Job: carry a track roller on the end of a scissor arm in a reach truck. There are four per truck, so 1,200 a year.

Start from the arm's face on the roller's side. The arm is 31.75 thick with a 40 mm bore; on its far side another arm passes 3.2 away, so nothing may stick out there. The roller is a sealed bearing, 40 bore, 90 outside, 32 wide, whose outer ring turns. It must not rub on the arm, nor on a plate 39.9 from the arm's face.

At full reach the most heavily loaded roller takes 62 kN across its axis. The roller travels slowly up and down its track and reverses at every stroke. Pin and roller must stay put without play and be renewable with a press.

The roller overhangs the arm, so the pin works as a short cantilever. With a 5 mm collar the load acts 21 mm from the arm: 62 kN × 21 mm = 1.3 kN·m, and on 40 mm diameter that gives 207 MPa. Hardened 42CrMo4 carries this with room for the reversals.

The pin is turned, hardened and ground. Its shank is 40.07 mm, a press fit in the arm, and 30 mm long, so it ends 1.75 mm inside the far face. The 52 mm collar stops it at depth and bears only on the roller's inner ring, which keeps the turning ring off the arm.

The roller's seat is 40.02 mm, a light press fit, and ends 0.5 mm inside the roller. The roller's outer face then stands 37 mm from the arm, 2.9 short of the plate.

The model, in build123d:

```python
"""Roller pin."""

import cmath
import math
from build123d import *

VIA = "via"  # marks a point that lies on an arc between its neighbours
PIN_D = 40
PRESS_FIT = 0.07
ARM_ROLLER_W = 32
ARM_ROLLER_OFF = 5


def trace(corners, closed=False):
    """Straights and arcs (start, heading, length, curvature) through corners (x, y), (x, y, radius) or (x, y, VIA)."""
    z, stops = [complex(*c[:2]) for c in corners], []
    for k, corner in enumerate(corners):
        a, b, c = z[k - 1], z[k], z[(k + 1) % len(z)]
        if len(corner) == 2:
            stops.append((b, 1, 0, 0))
            continue
        turn = cmath.phase((c - b) / (b - a))
        if corner[2] == VIA:
            curve = 2 * math.sin(turn) / abs(c - a)
            stops.append((a, (c - a) / abs(c - a) * cmath.exp(-1j * turn), 2 * turn / curve, curve))
        else:
            heading = (b - a) / abs(b - a)
            stops.append((b - heading * corner[2] * math.tan(abs(turn) / 2), heading, corner[2] * abs(turn), math.copysign(1 / corner[2], turn)))
    runs = []
    for stop, after in zip(stops, stops[1:] + stops[:1] * closed):
        here = spot(stop, stop[2])
        runs += [stop] * (stop[2] > 0)
        if abs(after[0] - here) > 1e-6:
            runs.append((here, (after[0] - here) / abs(after[0] - here), abs(after[0] - here), 0))
    return runs


def spot(run, s, inset=0):
    """The point s along a run, inset to its right."""
    start, heading, _, curve = run
    swing = cmath.exp(1j * curve * s)
    return start + heading * ((swing - 1) / (1j * curve) if curve else s) - 1j * heading * swing * inset


def curves(runs, inset=0, first=0, last=math.inf):
    edges, behind = [], 0
    for run in runs:
        a, b = max(first - behind, 0), min(last - behind, run[2])
        if b - a > 1e-6:
            p, m, q = ((v.real, v.imag) for v in (spot(run, s, inset) for s in (a, (a + b) / 2, b)))
            edges.append(Edge.make_three_point_arc(p, m, q) if run[3] else Edge.make_line(p, q))
        behind += run[2]
    return edges


def facing_up(edges):
    face = Face(Wire(edges))
    if face.normal_at().Z > 0:
        return face
    back = lambda e: Edge.make_line(e @ 1, e @ 0) if e.geom_type == GeomType.LINE else Edge.make_three_point_arc(e @ 1, e @ 0.5, e @ 0)
    return Face(Wire([back(e) for e in face.outer_wire().order_edges()[::-1]]))


def outline(corners, inset=0):
    """A sketch through corners. One that is inset runs clockwise and has every corner rounded."""
    return facing_up(curves(trace(corners, True), inset))


def side(y):
    """The plane for a sketch in (x, z); what is extruded from it runs toward -y."""
    return Plane.XZ.offset(-y).location


def turned(profile, plane=Location(), **how):
    """Revolves corners (radius, z) about the plane's z axis."""
    revolve(plane * side(0) * outline(profile), Axis.Z.located(plane), **how)


r, seat, top = (PIN_D + PRESS_FIT) / 2, PIN_D / 2 + 0.01, ARM_ROLLER_OFF + ARM_ROLLER_W - 0.5
with BuildPart() as p:
    turned([(0, -30), (r - 1, -30), (r, -29), (r, 0), (26, 0), (26, ARM_ROLLER_OFF), (seat, ARM_ROLLER_OFF), (seat, top - 1), (seat - 1, top), (0, top)])

result = p.part
```
